Two yards hang beside the mast of a model ship on a roof, each in an eye fixed to the mast. One yard is level and lies ahead of the mast; the other slopes at 37 degrees on its starboard side. One design serves both, so 40 are needed a year.

- The mast is a tube, 25 mm outside with a 2 mm wall. It may be drilled through.
- Each yard is an 8 mm rod. Its axis passes 22 mm from the mast's axis, square to the eye's own axis.
- In a storm the sloping yard levers on its eye with about 10 Nm, an estimate.
- The eye must look gold and stand rain and frost.

A thin tube wall cannot hold a short stub against 10 Nm, so the shank goes through both walls, 25 mm in all, and is soldered. At 8 mm diameter its bending stress is 10,000 / 50.3 = 199 MPa, with brass taken at 250. A 7 mm shank would reach 297 MPa. The margin is small and should be tested.

The head is a plain cylinder, 16 mm across and 18 mm long, with a shoulder that seats on the mast. Being round, it can be turned to either yard's slope before soldering. An 8.1 mm cross hole, 9.5 mm from the shoulder, takes the yard and leaves nearly 4 mm of metal on each side. The outer edge is rounded by 3 mm. The eye is turned from free-cutting brass bar and cross-drilled. Bare brass turns brown in the rain, so the eye is gilded once it is soldered in place.

The model, in CadQuery:

```python
"""Main eye. Its shoulder lies at z = 0, 12.5 mm from the mast's axis; the head points to +z."""

import cadquery as cq

FIT = 0.1
MAIN_D = 25
EYE_D, EYE_ROUND, EYE_SHANK, EYE_REACH, EYE_END = 16, 3, 8, 22, 30.5  # the last two from the mast's axis
MAIN_YARD = (8, 700, 940)
mast = MAIN_D

hole = (
    cq.Workplane("XZ", origin=(0, 0, EYE_REACH - mast / 2))
    .circle((MAIN_YARD[0] + FIT) / 2)
    .extrude(EYE_D, both=True)
)

result = (
    cq.Workplane("XY")
    .circle(EYE_D / 2)
    .extrude(EYE_END - mast / 2)
    .faces(">Z")
    .edges()
    .fillet(EYE_ROUND)
    .faces("<Z")
    .workplane()
    .circle(EYE_SHANK / 2)
    .extrude(mast)
    .cut(hole)
)
```
